This lid covers the height knob and main switch of a robotic mower and continues the glossy, curved top of its shell. The datum is the hinge axis on the midline; sizes in mm.

- Opening in the shell: from 41 ahead to 210 behind, ±98, with a bowed front edge.
- Hinge: 6.3 wide seats in the shell, open from below, out to 104.5 either side. Ribs on the tray close them 3.1 below the axis.
- A red stop bar, from 175 to 208 behind and ±58, must stay uncovered and free to be pressed.
- Two 10 × 3 magnets in a tray below, 110 behind, ±59, facing up at 2.5 above the axis. They lie sunk in bosses, whose rims stand 5 above the axis and carry the shut lid.
- The tray's underside, 12 below the axis, can serve as a stop from 35 to 41 behind. The tray has slots ahead of that, 12 wide, at ±59. From 2 behind the axis forward it is open over ±97, so that the lid's front can swing down.

It should open with one hand at about 6 N, and stand open by itself past upright. Rain and strong sun. One per mower, 10,000 a year.

Since it must match the shell in gloss and age like it, the hatch is moulded in the same weatherproof kind of plastic, ASA, with a 3.5 mm wall. It keeps 2 mm from the opening all round, and the seam's edge is rounded to 1.5 mm, except at the notch and the ears.

The rear edge is notched for the stop bar. On either side of the notch an ear rises by about 8 mm at its rear end, which gives the fingers a hold where the lever to the hinge is longest. The ears are hollow and open to the rear, so square edges there would meet the fingers just where they pull. The ears' rear ends are therefore rounded to 1 mm, above and below.

Two 6 mm pins are moulded on and enter their seats from below. Bosses hold two magnets 2.5 mm above those in the tray; the gap keeps the pull light enough for one hand.

To stand open, the hatch has stays that hang through the tray's slots. At 95° their toes, 39.5 mm behind the pin, catch under the tray, and the hatch's own weight keeps it there. One thick stay would leave a sink mark in the gloss, so each is a pair, about 2 mm thick and 8 mm apart.

The model, in CadQuery:

```python
"""Hatch. The origin is on the ground under the mower's drive axle, +x points to the tail and z up; the hinge axis lies at x = -168, z = 233."""

import math
import cadquery as cq

SIDES = (-1, 1)
LEAST_DRAFT = 0.7  # degrees, on ribs, bosses and bores
PILOT_DRAFT = 0.55
FAN_Z, FAN_EYE = 112, 100
SHELL_ROWS = [
    (0, 239, 391, 368, 341, 314, 277),
    (6, 235, 379, 355, 332, 305, 256),
    (13, 233, 351, 329, 311, 284, 228),
    (22, 233, 298, 281, 267, 242, 192),
    (34, 233, 227, 215, 220, 200, 162),
    (50, 235, 177, 168, 179, 166, 144),
    (70, 237, 149, 142, 159, 152, 142),
    (90, 238, 141, 135, 154, 152, 143),
    (108, 237, 146, 140, 156, 153, 143),
    (125, 235, 159, 153, 162, 156, 144),
    (140, 233, 177, 170, 171, 162, 147),
    (153, 232, 195, 186, 181, 170, 149),
    (165, 232, 211, 201, 191, 177, 153),
    (174, 233, 221, 210, 197, 181, 156),
    (180, 235, 226, 215, 201, 184, 159),
]
ACROSS = (0, 0.24, 0.43, 0.5, 0.57, 0.7, 0.83, 0.93, 0.985, 1)  # where a row's radii stand, as shares of its half width
CREASE_STATION, CREASE_DEPTH = 3, 1.2  # the line along the valley, where the fenders spring from the deck
SHELL_WALL = 3.5
SHELL_TOP = 275  # above all of the shell
HATCH_EDGE, EAR_EDGE = 1.5, 1
HATCH_FRONT, HATCH_REAR, HATCH_HALF, HATCH_BOW = -209, 42, 98, 175
HATCH_CORNERS, HATCH_GAP, HATCH_OPEN = (12, 16), 2, 95
HATCH_PIN_X, HATCH_PIN_Z, HATCH_PIN_D = -168, 233, 6
EAR_START, EAR_Z, EAR_Y, EAR_RISE = -60, 250, (60, 69, 85, 95), 8.5
TRAY_Z, TRAY_T = 224, 3
STAY_R, STAY_REACH, STAY_FRONT = 34, 39.5, 22.5  # quadrants whose toes catch under the tray when the hatch is open
STAY_T, STAY_PITCH, LUG_T = 2.1, 8, 2.6  # they stand in pairs, each thin enough to leave no sink in the gloss
CATCH_X, CATCH_Y, CATCH_Z = -58, 59, 238
MAGNET_D, MAGNET_T = 10, 3
BAR_FRONT = 7
BAR_REAR = 40
BAR_HALF = 58
BAR_BOW = 8


def lean(height, angle=LEAST_DRAFT):
    """How far a drafted wall moves over its height."""
    return height * math.tan(math.radians(angle))


def polar(r, angle):
    return r * math.cos(math.radians(angle)), r * math.sin(math.radians(angle))


def peg(x, y, z0, z1, d, draft=LEAST_DRAFT):
    """A round boss or hole of diameter d at z0, which narrows toward z1 (widens, with a negative draft)."""
    base, way, h = cq.Vector(x, y, z0), cq.Vector(0, 0, math.copysign(1, z1 - z0)), abs(z1 - z0)
    if draft:
        return cq.Solid.makeCone(d / 2, d / 2 - lean(h, draft), h, base, way)
    return cq.Solid.makeCylinder(d / 2, h, base, way)


def rib(a, b, root, tip, t, draft=LEAST_DRAFT):
    """A drafted rib from a to b, t thick at the height root."""
    way = (cq.Vector(b) - cq.Vector(a)).normalized()
    side, slim = cq.Vector(-way.y, way.x, 0), lean(abs(tip - root), draft)

    def ends(z, less):
        corners = ((a, 1, 1), (a, 1, -1), (b, -1, -1), (b, -1, 1))
        return cq.Wire.makePolygon(
            [cq.Vector(p) + way * (e * less) + side * (s * (t / 2 - less)) + cq.Vector(0, 0, z) for p, e, s in corners],
            close=True,
        )

    return between(ends(root, 0), ends(tip, slim))


def between(*outlines):
    """The drafted body through outlines that lie one above the other."""
    return cq.Solid.makeLoft(list(outlines), True)


def blend(rows, u):
    """The fair curve (a cubic B-spline) that the rows steer, at place u along them."""
    rows = [[2 * a - b for a, b in zip(rows[0], rows[1])], *rows, [2 * a - b for a, b in zip(rows[-1], rows[-2])]]
    i = min(max(int(u), 0), len(rows) - 4)
    t = u - i
    shares = ((1 - t) ** 3, 3 * t**3 - 6 * t * t + 4, -3 * t**3 + 3 * t * t + 3 * t + 1, t**3)
    return [sum(s * row[k] for s, row in zip(shares, rows[i:])) / 6 for k in range(len(rows[0]))]


def dome_point(u, v):
    """The shell's outside at row u and station v (0 on the crown, negative to the left)."""
    angle, half, crown, valley, fender, shoulder, flank = blend(SHELL_ROWS, u)
    fall = valley - crown
    radii = (crown, crown + 0.2 * fall, crown + 0.72 * fall, valley, valley + 0.35 * (fender - valley), fender, shoulder, flank, (flank + FAN_EYE) / 2, FAN_EYE)
    right = [(half * share, r) for share, r in zip(ACROSS, radii)]
    y, r = blend([(-y, r) for y, r in right[:0:-1]] + right, v + len(ACROSS) - 1)
    crease = CREASE_DEPTH * math.sin(math.radians(angle)) * max(1 - abs(abs(v) - CREASE_STATION), 0) ** 2
    x, z = polar(r - crease, angle)
    return cq.Vector(-x, y, FAN_Z + z)


def under_dome(u, v, depth):
    """The point that lies depth under the dome, in the plane of the same row."""
    along, across = dome_point(u + 0.01, v) - dome_point(u - 0.01, v), dome_point(u, v + 0.01) - dome_point(u, v - 0.01)
    point, normal = dome_point(u, v), along.cross(across).normalized()
    way = cq.Vector(point.z - FAN_Z, 0, -point.x).cross(across).normalized()
    return point - way * (depth / way.dot(normal))


STATIONS = [k / 2 for k in range(2 - 2 * len(ACROSS), 2 * len(ACROSS) - 1)]


def fair(points):
    return cq.Edge.makeSpline(points, parameters=list(range(len(points))))


def dome(depth):
    """The solid dome, lofted through its rows, depth under the outside. Outside, deck and fenders meet in a crease."""
    creases = [] if depth else [STATIONS.index(s * CREASE_STATION) for s in SIDES]
    breaks, sections = [0, *creases, len(STATIONS) - 1], []
    for k in range(2 * len(SHELL_ROWS) - 1):
        points = [under_dome(k / 2, v, depth) for v in STATIONS]
        edges = [fair(points[a:b + 1]) for a, b in zip(breaks, breaks[1:])]
        sections.append(cq.Wire.assembleEdges([*edges, cq.Edge.makeLine(points[-1], points[0])]))
    return cq.Solid.makeLoft(sections)


def hatch_outline(z, grow=0):
    """The opening for the hatch, at height z."""
    half, bow = HATCH_HALF + grow, HATCH_BOW + grow
    corner = HATCH_FRONT + HATCH_BOW - math.sqrt(bow**2 - half**2)
    outline = (
        cq.Workplane("XY", origin=(0, 0, z))
        .moveTo(corner, half)
        .threePointArc((HATCH_FRONT - grow, 0), (corner, -half))
        .lineTo(HATCH_REAR + grow, -half)
        .lineTo(HATCH_REAR + grow, half)
        .close()
        .wires()
        .val()
    )
    for end, r in zip(("<X", ">X"), HATCH_CORNERS):
        outline = outline.fillet2D(r + grow, cq.Workplane(obj=outline).vertices(end).vals())
    return outline


def hanging_boss(x, y, z, d):
    return peg(x, y, z, SHELL_TOP, d, -LEAST_DRAFT)


def magnet_pocket(x, y, face, far):
    """A seat for a magnet in the end of a cored boss."""
    floor = face + math.copysign(MAGNET_T, far - face)
    return [peg(x, y, floor, face, MAGNET_D + 0.1, 0), peg(x, y, floor, far, MAGNET_D - 1)]


def hatch_ears(depth):
    """The two raised finger lifts beside the stop bar, depth under their outside."""
    a, b, c, d = EAR_Y

    def section(s, x, top):
        corners = ((a - 4 + depth / 2, top - 12), (b + depth / 2, top), (c - depth / 2, top - 1), (d + 1 - depth / 2, top - 13))
        outline = cq.Wire.makePolygon([cq.Vector(x, s * y, z - depth) for y, z in corners], close=True)
        return outline.fillet2D(9 - depth, sorted(outline.Vertices(), key=lambda v: v.Z)[2:])

    return [between(section(s, EAR_START, EAR_Z), section(s, HATCH_REAR + 4, EAR_Z + EAR_RISE)) for s in SIDES]


def bar_outline(z, grow=0):
    half = BAR_HALF + grow
    outline = (
        cq.Workplane("XY", origin=(0, 0, z))
        .moveTo(BAR_FRONT + BAR_BOW - grow, half)
        .threePointArc((BAR_FRONT - grow, 0), (BAR_FRONT + BAR_BOW - grow, -half))
        .lineTo(BAR_REAR + grow, -half)
        .lineTo(BAR_REAR + grow, half)
        .close()
        .wires()
        .val()
    )
    return outline.fillet2D(5 + grow, outline.Vertices())


def hatch_stay():
    """About the hatch's pin, as it hangs when the hatch is shut. Its tail runs out at the magnet's boss."""
    under, top, tail = TRAY_Z - TRAY_T - HATCH_PIN_Z, 18, CATCH_X - HATCH_PIN_X - MAGNET_D / 2 + 0.8
    heel = polar(STAY_R, math.degrees(math.asin(under / STAY_R)) - HATCH_OPEN)
    toe = polar(math.hypot(STAY_REACH, under), math.degrees(math.atan2(under, STAY_REACH)) - HATCH_OPEN)
    root = polar(STAY_R, -10)
    return (
        cq.Workplane("XZ")
        .moveTo(*root)
        .lineTo(tail - lean(top), CATCH_Z + 1 - HATCH_PIN_Z)
        .lineTo(tail, top)
        .lineTo(-STAY_FRONT, top)
        .lineTo(lean(top - toe[1]) - STAY_FRONT, toe[1])
        .lineTo(*toe)
        .lineTo(*heel)
        .threePointArc((0, -STAY_R), root)
        .close()
        .extrude(STAY_T, both=True)
        .intersect(rib((-STAY_REACH, 0), (tail + 2, 0), top, -STAY_REACH - 1, STAY_T + 2 * lean(7, PILOT_DRAFT), PILOT_DRAFT))
    )


def hatch_fittings():
    """Magnet bosses and hinge lugs."""
    inside = cq.Workplane("XY")
    for s in SIDES:
        inside = inside.union(hanging_boss(CATCH_X, s * CATCH_Y, CATCH_Z, MAGNET_D + 4))
        for bore in magnet_pocket(CATCH_X, s * CATCH_Y, CATCH_Z, SHELL_TOP):
            inside = inside.cut(bore)
        lug_y = s * (HATCH_HALF - HATCH_GAP)  # its outer half lies beyond the hatch's edge
        inside = inside.union(rib((HATCH_PIN_X - 8, lug_y), (HATCH_PIN_X + 8, lug_y), SHELL_TOP, HATCH_PIN_Z - HATCH_PIN_D / 2 - 0.5, 2 * (LUG_T + lean(SHELL_TOP - HATCH_PIN_Z))))
    return inside


def hatch_blank(less=0):
    return between(hatch_outline(TRAY_Z, lean(20, 1) - HATCH_GAP - less), hatch_outline(SHELL_TOP, -lean(SHELL_TOP - TRAY_Z - 20, 1) - HATCH_GAP - less))


def finger_lifts():
    """The hollow ears, down to a foot within the deck. Their rear ends are rounded above and below, where the fingers pull."""
    foot, lifts = EAR_Z - 3, []
    above = cq.Workplane("XY", origin=(0, 0, foot)).box(600, 600, 60, centered=(True, True, False))
    for ear, hollow in zip(hatch_ears(0), hatch_ears(SHELL_WALL - 0.05)):
        lifts.append(
            cq.Workplane(obj=ear)
            .intersect(hatch_blank(0.05))
            .intersect(above)
            .cut(hollow)
            .edges()
            .filter(lambda e: e.Center().x > HATCH_REAR - 12 and e.Center().z > foot + 0.1)
            .filter(lambda e: e.BoundingBox().ylen > 0.1)  # all but the upright line where the end turns the hatch's corner
            .fillet(EAR_EDGE)
        )
    return lifts


edge = HATCH_HALF - HATCH_GAP
room = (
    cq.Workplane(obj=dome(SHELL_WALL))
    .union(cq.Workplane("XY").newObject(hatch_ears(SHELL_WALL)))
    .cut(hatch_fittings())
)

hatch = cq.Workplane(obj=dome(0)).intersect(hatch_blank()).faces(">Z").edges().fillet(HATCH_EDGE)
for lift in finger_lifts():
    hatch = hatch.union(lift)
hatch = hatch.cut(room)

notch = between(bar_outline(TRAY_Z, 0.6), bar_outline(SHELL_TOP, 1.6))
for x in (0, 12):
    hatch = hatch.cut(notch.translate(cq.Vector(x, 0, 0)))

stay, mid_wall = hatch_stay(), dome(SHELL_WALL / 2)
for s in SIDES:
    for t in SIDES:
        hatch = hatch.union(stay.translate((HATCH_PIN_X, s * CATCH_Y + t * STAY_PITCH / 2, HATCH_PIN_Z)).intersect(mid_wall))

for s in SIDES:
    hatch = hatch.union(cq.Solid.makeCylinder(HATCH_PIN_D / 2, HATCH_GAP + 7, cq.Vector(HATCH_PIN_X, s * (edge - 1), HATCH_PIN_Z), cq.Vector(0, s, 0)))

result = hatch
```
